Design the fixed core of a drone's outrunner motor. Heights are in mm above the arm's pad, on the motor's axis.

The pad is 56 across with a 24 mm centre hole. Four M4 screws on a 30 mm square come up through it and stand 6 proud. A wound stator, bore 26.05, outside 70, must sit at heights 20 to 30; its coils hang down to 16. Two bearings, 10 × 22 × 6, carry the shaft, at 3 to 9 and 26 to 32. Spring and lift press the lower one upward with up to 124 N and the upper one downward with 44 N. Three 4.5 mm leads drop from the coils 29 mm out and leave side by side along +x, close to the pad.

The motor lifts with 80 N and reacts 2.2 N m. The coils run hot and need air from below. Expect dust. We build 1,600 a year.

Both bearings and the stator must share one axis, so the part is turned, and the openings are milled afterwards. 6061-T6 is light and conducts the coils' heat down to the foot.

The tube has a shoulder at height 20, where its outside drops from 28 to 26 mm, and the stator rests on it. Inside, a 20 mm bore between the two seats leaves a step for each bearing. The lower one is pressed up against its step and the upper one down, so neither load can push a bearing out. The seats are 21.98 mm, 0.02 mm tight on the rings, and leave a 2 mm wall inside the stator.

The foot is 6 mm thick, which uses all of the screws' projection as thread. Each screw sits in a 9 mm spoke and carries only 20 N of lift. Four windows between the spokes let air up to the coils. A 16 mm notch in the rim lets out the leads, which need 14.1 mm.

The model, in CadQuery:

```python
"""Motor base."""

import cadquery as cq

LEAD_IN = 0.5
MOTOR_SQUARE = 30  # motor foot: four M4 on a 30 mm square
BASE_D, FOOT_D, BASE_T, BASE_RIM = 72, 54, 6, 2.5
BASE_WINDOW, BASE_SPOKE, LEAD_NOTCH_W, WINDOW_R = (15.5, 33), 9, 16, 3
TUBE_D, SEAT_D, TUBE_H, STEP_D = 28, 26, 32, 20
BEARING_D = 22
BEARING_W = 6
BEARING_SEAT_D = BEARING_D - 0.02  # N7: the aluminium grips the ring to 95 C, and retaining compound beyond
BEARING_Z = (3, TUBE_H - BEARING_W)
STATOR_Z = 20
ON_FLOOR = (True, True, False)


def section(profile):
    """Half a section, as radius and height, to revolve about z."""
    return cq.Workplane("XZ").polyline(profile).close()


def spoke_windows(radii, width, depth):
    """Four windows between diagonal spokes."""
    length = 2 * radii[1] + 2
    return (
        cq.Workplane("XY")
        .circle(radii[1])
        .circle(radii[0])
        .extrude(depth)
        .cut(cq.Workplane("XY").box(length, width, depth, centered=ON_FLOOR))
        .cut(cq.Workplane("XY").box(width, length, depth, centered=ON_FLOOR))
        .edges("|Z")
        .fillet(WINDOW_R)
        .rotate((0, 0, 0), (0, 0, 1), 45)
    )


seat, step, c = BEARING_SEAT_D / 2, STEP_D / 2, LEAD_IN
low, high = BEARING_Z[0] + BEARING_W, BEARING_Z[1]
base = section([(seat + c, 0), (FOOT_D / 2, 0), (BASE_D / 2, BASE_T - BASE_RIM), (BASE_D / 2, BASE_T), (TUBE_D / 2, BASE_T),
                (TUBE_D / 2, STATOR_Z), (SEAT_D / 2, STATOR_Z), (SEAT_D / 2, TUBE_H - c), (SEAT_D / 2 - c, TUBE_H), (seat + c, TUBE_H),
                (seat, TUBE_H - c), (seat, high), (step, high), (step, low), (seat, low), (seat, c)]).revolve(360, (0, 0, 0), (0, 1, 0))
base = base.cut(spoke_windows(BASE_WINDOW, BASE_SPOKE, BASE_T))

# the phase leads leave toward the arm
lead_notch = cq.Workplane("XY", origin=(BASE_D / 2, 0, 0)).box(BASE_D / 4, LEAD_NOTCH_W, BASE_T, centered=ON_FLOOR)
base = base.cut(lead_notch)

motor_holes = cq.Workplane("XY").rarray(MOTOR_SQUARE, MOTOR_SQUARE, 2, 2).circle(4 / 2).extrude(BASE_T)
base = base.cut(motor_holes)

result = base
```
